We need a bulkhead that closes the front end of the parachute tube in an aircraft's tail boom. One a year.

Heights are from the nose-tip line, y from the centreline. The shell's inside is about 184 wide and 191 high here, narrowing aft; the bulkhead is bonded to it above and below. At the sides, from height -52 to 90, the shell is cut away for the airbrakes: hinged, printed panels as thick as the shell, which close over the bulkhead's edge and must stay free. The tube, 100 outside and centred at height 32, is glued to the rear face. It holds 2.9 kg of parachutes, which push forward under braking and at up to 4 g.

Passing through: a flat bar 14 x 4 along the line of the shell's inside on each side, underside at height 60; a keel bar 8 wide and 13 high along the bottom; cable looms up to 12 thick at y ±66, height 18, and y ±18, height -36.

Ahead of the bulkhead the keel rises to the spine as an upright web 8 thick, glued to the middle of the front face. It carries the boom's shear between the airbrakes, and one leg of the parachute's riser, which is tied to it 21 ahead of that face at height 96.

Two servo shelves 3 thick, top at height 36, end here with tabs from y 26 to 46. Each brings up to 750 N fore or aft, when its servo stalls near the end of the airbrake's travel, shared with a frame at its other end.

Every demand on this part is an outline or a hole, so it is a flat plate: 6 mm plywood, cut by laser. It is light, glues well to shell, tube and bars, and needs no tool.

The parachutes press with only about 115 N at 4 g, spread over the tube's end. The shelves can add about 375 N each, if they share evenly with the other frame. The keel's web in front and the tube behind are glued on close to the tabs and stiffen the plate there, and I cut no lightening holes in the middle.

The web also brings the boom's shear, in the plate's own plane, and the riser's pull. That is upward while the aircraft hangs, but aft while the canopy opens behind it, and then the web presses on the plate. Their size is not given here, so the plate and its glue to web, tube and shell have still to be checked against both before the aircraft flies.

The boom tapers, so the outline is taken from the narrower of the two faces and leaves 0.15 for glue. At the sides, that 0.15 would also be all that parts the plate from the closed airbrakes. It is too little for printed, painted panels: one could land on the edge, stand proud and stall its servo. So the outline goes in by another 1 mm between heights -53 and 91, which leaves 1.15. Along the line of the shell's inside the side bars would lie as close, so I ask their designer to move them in by 1 mm too, along the whole length of the airbrakes. Their notches are cut 1 mm deeper to suit, and leave 0.4 behind the moved bars. No glue goes on these edges, or it would hold the airbrakes shut. The side bars get notches open to the edge, 4.3 high, and the keel one 8.3 wide from below. All three can then be laid in from outside after the bulkhead is in place.

Four 14 mm holes pass the looms outside the tube. Two slots of 20.2 x 4.5 take the shelf tabs. They open into the tube, so thickened epoxy must fill the 1.4 above each tab and be wiped flush at the rear, where the parachute lies. The glue round each tab carries its share of the servo's push into the plywood: 375 N on two faces of 20 x 6 is 1.6 MPa, which epoxy bears several times over. The plywood beside it is weaker: its cross plies can shear at about 2 MPa. So a 6 mm fillet of thickened epoxy must also join each shelf to the front face, above and below, along the shelf's whole end.

CAD program (CadQuery, mm):

```python
"""Parachute bulkhead, laid flat: x is the brief's y, y is its height, and z points aft from the middle of the thickness."""

import math
import cadquery as cq

LEFT, RIGHT = -1, 1
LOWER = -1
BOND = 0.15
HULL = [
    (0, 0, 0, 0, 0, 2.0, 2.0),
    (49, 44, 49, -46, -1, 2.0, 2.0),
    (215, 91, 103, -83, -12, 2.0, 2.1),
    (440, 124, 145, -109, -24, 2.2, 2.6),
    (650, 142, 169, -123, -33, 2.3, 3.0),
    (855, 150, 184, -130, -38, 2.7, 3.2),
    (1050, 149, 187, -128, -32, 3.2, 3.2),
    (1300, 138, 176, -117, -16, 3.1, 3.1),
    (1500, 126, 162, -106, -5, 2.7, 2.9),
    (1820, 107, 138, -87, 8, 2.5, 2.6),
    (2120, 91, 118, -71, 14, 2.3, 2.4),
    (2430, 82, 103, -65, 15, 2.2, 2.3),
    (2700, 77, 94, -65, 15, 2.2, 2.3),
    (3300, 67, 92, -65, 15, 2.4, 2.3),
]
SHELL = 2
SEAM_DRAFT = 0.035
LINER = SHELL + BOND  # depth of what is bonded inside the shell
FRAME_T = 6
CHUTE_FRAME_X = 2050
DECK_T, DECK_TOP = 6, 70
DECK_LOW = DECK_TOP - DECK_T
LONGERON_T, LONGERON_X, LONGERON_W = 4, (1240, 3030), (14, 10)
LONGERON_LOW = DECK_LOW - LONGERON_T
KEEL_T = 8
KEEL_H = 13
SERVO_LUG = 10
ARM_TOP = 7
BRAKE_TONGUES = (47, -26)
BRAKE_SIDE, BRAKE_ROOM = (-53, 91), 1  # heights between which the airbrakes close over the edge, and how far it stays back from them there
TONGUE_W = 16
SHELF_T = 3
SHELF_TAB = (26, 46)


def blend(rows, at, scale=math.sqrt):
    """The row at this place, on curves that pass through the given rows and never overshoot them."""
    keys, at = [scale(r[0]) for r in rows], scale(at)
    k = min(max(sum(key <= at for key in keys) - 1, 0), len(rows) - 2)

    def rate(j):
        return [(b - a) / (keys[j + 1] - keys[j]) for a, b in zip(rows[j], rows[j + 1])]

    def slope(j):
        if j in (0, len(rows) - 1):
            return rate(min(j, len(rows) - 2))
        return [2 * p * q / (p + q) if p * q > 0 else 0 for p, q in zip(rate(j - 1), rate(j))]

    h = keys[k + 1] - keys[k]
    t = (at - keys[k]) / h
    return [(1 + 2 * t) * (1 - t) ** 2 * a + t * (1 - t) ** 2 * h * p + t * t * (3 - 2 * t) * b + t * t * (t - 1) * h * q
            for a, b, p, q in zip(rows[k], rows[k + 1], slope(k), slope(k + 1))][1:]


def solve(error, low, high):
    """Where error changes its sign."""
    rising = error(high) > 0
    for _ in range(36):
        middle = (low + high) / 2
        low, high = (low, middle) if (error(middle) > 0) == rising else (middle, high)
    return (low + high) / 2


def steps(a, b, count):
    return [a + (b - a) * k / count for k in range(count + 1)]


def hull_row(x):
    return blend(HULL, x)


def hull_yz(x, turn):
    width, top, low, mid, full_top, full_low = hull_row(x)
    full, high = (full_top, top - mid) if turn > 0 else (full_low, mid - low)
    c, s = abs(math.cos(turn)), abs(math.sin(turn))
    r = (c ** full + s ** full) ** (-1 / full)
    return width * r * c, mid + math.copysign(high * r * s - SEAM_DRAFT * width * r * c * s * s, turn)


def hull_point(x, turn, depth=0):
    """A point of the right side, so deep under the skin; turn runs from -pi/2 at the keel to pi/2 at the spine."""
    y, z = hull_yz(x, turn)
    (y0, z0), (y1, z1) = hull_yz(x, max(turn - 1e-4, -math.pi / 2)), hull_yz(x, min(turn + 1e-4, math.pi / 2))
    run = math.hypot(y1 - y0, z1 - z0)
    ny, nz = (z1 - z0) / run, (y0 - y1) / run
    ya, za = hull_yz(x + 0.25, turn)
    depth *= math.hypot(1, 4 * ((ya - y) * ny + (za - z) * nz))
    return cq.Vector(x, 0 if abs(turn) > math.pi / 2 - 1e-6 else y - depth * ny, z - depth * nz)


def turn_at(x, z, depth=0):
    return solve(lambda a: hull_point(x, a, depth).z - z, -math.pi / 2, math.pi / 2)


def hull_y(x, z, depth=0):
    return hull_point(x, turn_at(x, z, depth), depth).y


def hull_z(x, y, face, depth=0):
    return hull_point(x, solve(lambda a: hull_point(x, a, depth).y - y, 0, face * math.pi / 2), depth).z


def hull_curve(x, depth=0):
    return [hull_point(x, a, depth) for a in steps(-math.pi / 2, math.pi / 2, 20)]


def frame_outline(x, thickness, depth=LINER):
    """What fits the shell over a frame's thickness, laid flat."""
    tight = min((x - thickness / 2, x + thickness / 2), key=lambda s: hull_row(s)[0])
    right = [(p.y, p.z) for p in hull_curve(tight, depth)]
    left = [(-y, z) for y, z in right[::-1]]
    knots = list(range(len(right)))
    return cq.Workplane("XY").spline(right, parameters=knots).spline(left, parameters=knots).close()


SIDES = (LEFT, RIGHT)
LOOM_Y = 60
LOOM_Z = 18
KEEL_LOOM = (18, -36)
SHELF_TOP = BRAKE_TONGUES[0] + TONGUE_W / 2 - 2 - ARM_TOP - SERVO_LUG


def keel_low(x):
    return hull_z(x, KEEL_T / 2, LOWER, LINER)


def longeron_edges(x):
    """The inner and the outer edge of the right longeron where it follows the shell."""
    outer = hull_y(x, DECK_LOW, LINER)
    return outer - LONGERON_W[0] + (LONGERON_W[0] - LONGERON_W[1]) * max(x - CHUTE_FRAME_X, 0) / (LONGERON_X[1] - CHUTE_FRAME_X), outer


def notches(x):
    """Where the longerons and the keel pass through a frame whose aft face is at this station."""
    inner = longeron_edges(x)[0] - BRAKE_ROOM - 0.4  # the longerons, too, stay back from the airbrakes
    return (
        cq.Workplane("XY")
        .pushPoints([(side * (inner + 50), LONGERON_LOW + LONGERON_T / 2) for side in SIDES])
        .rect(100, LONGERON_T + 2 * BOND)
        .pushPoints([(0, keel_low(x) + 0.4)])
        .rect(KEEL_T + 2 * BOND, 2 * KEEL_H)
        .extrude(FRAME_T, both=True)
    )


def brake_relief():
    """What the outline loses at the sides, to stay clear of the closed airbrakes."""
    return (
        cq.Workplane("XY")
        .center(0, sum(BRAKE_SIDE) / 2)
        .rect(200, BRAKE_SIDE[1] - BRAKE_SIDE[0])
        .extrude(FRAME_T, both=True)
        .cut(frame_outline(CHUTE_FRAME_X, FRAME_T, LINER + BRAKE_ROOM).extrude(2 * FRAME_T, both=True))
    )


bulkhead = (
    frame_outline(CHUTE_FRAME_X, FRAME_T)
    .extrude(FRAME_T / 2, both=True)
    .cut(brake_relief())
    .cut(notches(CHUTE_FRAME_X + FRAME_T / 2))
    .pushPoints([(side * y, z) for y, z in ((LOOM_Y + 6, LOOM_Z), KEEL_LOOM) for side in SIDES])
    .circle(7)
    .cutBlind(FRAME_T, both=True)
    .pushPoints([(side * sum(SHELF_TAB) / 2, SHELF_TOP - SHELF_T - 0.1 + 4.5 / 2) for side in SIDES])
    .rect(SHELF_TAB[1] - SHELF_TAB[0] + 0.2, 4.5)
    .cutBlind(FRAME_T, both=True)
)

result = bulkhead
```
